- Takes a 10 mm steel ball from the end of a two-rail track and lets it fall into a drop tube.
- Datum: the middle plane of the tube's post (x = 0, positive towards the tube), the track's centreline (y = 0) and the post's top edge (z = 0).
- Post: 4 mm thick, with two tabs 4 × 4 mm, 4 mm high, at y = ±11.5.
- Rails: 7 mm apart inside, 15 mm over their outer faces. They end at x = 6, with their running edge at z = 7.2.
- Tube: axis at x = 16. The next ring below has a 12.5 mm hole, centred 1.8 mm to one side of the axis (y = −1.8) to brake the ball, and its top face at z = −8.
- Five posts with 4 × 4 mm tabs must fence the ball in; at the ball's height their inner faces stand 3 mm in from the tab's middle.
- A ball may bounce back, but must never lodge.
- No glue, sheet wood. Two per product, 8,000 a year.

The ball must leave the rails, lose its speed and drop without finding a place to rest. One flat plate of 4 mm birch plywood does this, laser-cut, 31 mm wide and rounded about the tube's axis.

A notch 15 mm wide takes the rail ends as far as x = 6. From there a slot carries on at the rails' 7 mm and widens to 7.6 mm where it meets the 12.5 mm hole. As it widens the ball sinks and keeps rolling towards the hole, yet the mouth stays too narrow to grip a ball that bounces back.

The plate lies directly on the post, so only 8 mm separates it from the ring below, and a 10 mm ball can't lodge sideways between them. The ring's hole stands 1.8 mm aside, which leaves the two holes 10.7 mm in common, enough for the ball to drop through.

Five mortises stand on a 10.5 mm radius round the hole, 55° apart, open towards the rails. The posts' faces are then 7.5 mm from the axis, 2.5 mm clear of a centred ball. Two more mortises grip the post's tabs.

The part in FreeCAD (millimetres):

```python
"""Tube head. Here z = 0 is the plate's middle plane, 2 mm above the post's top edge. The slot widens, so that no ball rests in it, but meets the hole too narrow to grip a ball that bounces back."""

import FreeCAD as App
import Part
from FreeCAD import Vector

T = 4
TIGHT = 0.08
GAUGE = 7
RAIL_END = 6
TRACK_W = GAUGE + 2 * T
SIDE_TAB = 11.5
TUBE_OFFSET = 16
TUBE_D = 12.5
HEAD_FENCE_R = 10.5
HEAD_ANGLES = range(-110, 111, 55)
HEAD_SLOT = 8.2  # the slot in the head would be this wide at the tube's axis

arc = Part.Arc(
    Vector(TUBE_OFFSET, -15.5, -T / 2),
    Vector(TUBE_OFFSET + 15.5, 0, -T / 2),
    Vector(TUBE_OFFSET, 15.5, -T / 2),
).toShape()
sides = Part.makePolygon([
    Vector(x, y, -T / 2)
    for x, y in [
        (TUBE_OFFSET, 15.5),
        (-5, 15.5),
        (-5, TRACK_W / 2),
        (RAIL_END, TRACK_W / 2),
        (RAIL_END, GAUGE / 2),
        (TUBE_OFFSET, HEAD_SLOT / 2),
        (TUBE_OFFSET, -HEAD_SLOT / 2),
        (RAIL_END, -GAUGE / 2),
        (RAIL_END, -TRACK_W / 2),
        (-5, -TRACK_W / 2),
        (-5, -15.5),
        (TUBE_OFFSET, -15.5),
    ]
])
head = Part.Face(Part.Wire([arc] + sides.Edges)).extrude(Vector(0, 0, T))

for y in (-SIDE_TAB, SIDE_TAB):
    head = head.cut(Part.makeBox(T, T - TIGHT, T, Vector(-T / 2, y - (T - TIGHT) / 2, -T / 2)))

head = head.cut(Part.makeCylinder(TUBE_D / 2, T, Vector(TUBE_OFFSET, 0, -T / 2)))

fence_slot = Part.makeBox(
    T - TIGHT, T, T, Vector(TUBE_OFFSET + HEAD_FENCE_R - (T - TIGHT) / 2, -T / 2, -T / 2)
)
for angle in HEAD_ANGLES:
    head = head.cut(fence_slot.rotated(Vector(TUBE_OFFSET, 0, 0), Vector(0, 0, 1), angle))

result = head.removeSplitter()
Part.show(result)
```
